The nose of a round robot chassis has a shallow opening that this panel closes, while a laser scanner behind it looks out. The chassis surface is a cone about the vertical axis, 280 mm in radius at 26 mm above the floor and leaning in by 1°. The panel's seat is sunk 2 mm into it, from 64 to 175 mm high and 239 mm to each side of the centre line, with top corners of 20 mm radius. M4 screws go in 45° to each side of straight ahead, 74 mm high. The scanner stands 208 mm ahead of the cone's axis, scans level at 130 mm and needs 140° of free view. Expect dust and light knocks, and an order of 500 a year.

The seat fixes the outline, so what is left is thickness, gap and the view. I mould the panel in black ABS, 2.5 mm thick, so it stands 0.5 mm proud of the chassis and hides small steps at the joint. A gap of 0.4 mm all round lets it drop in.

For the scanner I cut one slot, 300 mm wide and 20 mm high, centred on the scan plane. Its ends lie 150 mm to the side and about 27 mm ahead of the scanner, which opens about 160°. The slot runs straight forward, along the mould's opening direction, so it needs no slide. The two screw holes point 45° sideways and would lock the part in the tool; they are drilled afterwards in a jig.

The model, in OpenSCAD:

```openscad
// Front panel. The cone's axis is z, measured up from the floor, and y runs forward.
//
// The panel is drawn at the rear, facing -y; half a turn about z brings it to the nose.

$fn = 96;
SHELL_FN = 720;

SIDES = [1, -1];
CLEAR_M4 = 4.5;
DRAFT = 1;
SHELL_R = 280;
SHELL_BOTTOM = 26;
SHELL_TOP = 186;
PANEL_HALF = 239;
PANEL_BOTTOM = 64;
PANEL_TOP = 175;
PANEL_CORNER = 20;
PANEL_WALL = 2.5;
PANEL_REBATE = 2;
PANEL_GAP = 0.4;
PANEL_SCREW_ANGLE = 45;
PANEL_SCREW_Z = 74;
LIDAR_SLOT = [300, 20];
LIDAR_Z = 130;

function shell_radius(z) = SHELL_R - (z - SHELL_BOTTOM) * tan(DRAFT);

// The round end of the chassis, set in by inset.
module shell_cone(inset) {
    translate([0, 0, SHELL_BOTTOM - 60])
        cylinder(
            h = SHELL_TOP - SHELL_BOTTOM + 120,
            r1 = shell_radius(SHELL_BOTTOM - 60) - inset,
            r2 = shell_radius(SHELL_TOP + 60) - inset,
            $fn = SHELL_FN
        );
}

// The outline of an end panel, drawn out rearward.
module panel_field(gap) {
    translate([0, -100, 0])
        rotate([90, 0, 0])
            linear_extrude(SHELL_R)
                hull() {
                    translate([-(PANEL_HALF - gap), PANEL_BOTTOM + gap])
                        square([2 * (PANEL_HALF - gap), PANEL_TOP - PANEL_CORNER - PANEL_BOTTOM - gap]);
                    for (side = SIDES)
                        translate([side * (PANEL_HALF - PANEL_CORNER), PANEL_TOP - PANEL_CORNER])
                            circle(PANEL_CORNER - gap);
                }
}

PANEL_PROUD = PANEL_WALL - PANEL_REBATE;

module front_panel_moulding() {
    difference() {
        intersection() {
            panel_field(PANEL_GAP);
            shell_cone(-PANEL_PROUD);
        }
        shell_cone(PANEL_REBATE);

        // the LiDAR's slot
        rotate([90, 0, 0])
            linear_extrude(2 * SHELL_R)
                hull()
                    for (side = SIDES)
                        translate([side * (LIDAR_SLOT[0] - LIDAR_SLOT[1]) / 2, LIDAR_Z])
                            circle(d = LIDAR_SLOT[1]);
    }
}

module front_panel() {
    difference() {
        front_panel_moulding();
        for (side = SIDES)
            rotate([0, 0, side * PANEL_SCREW_ANGLE])
                translate([0, -(shell_radius(PANEL_SCREW_Z) - 10), PANEL_SCREW_Z])
                    rotate([90, 0, 0])
                        cylinder(d = CLEAR_M4, h = 12);
    }
}

front_panel();
```
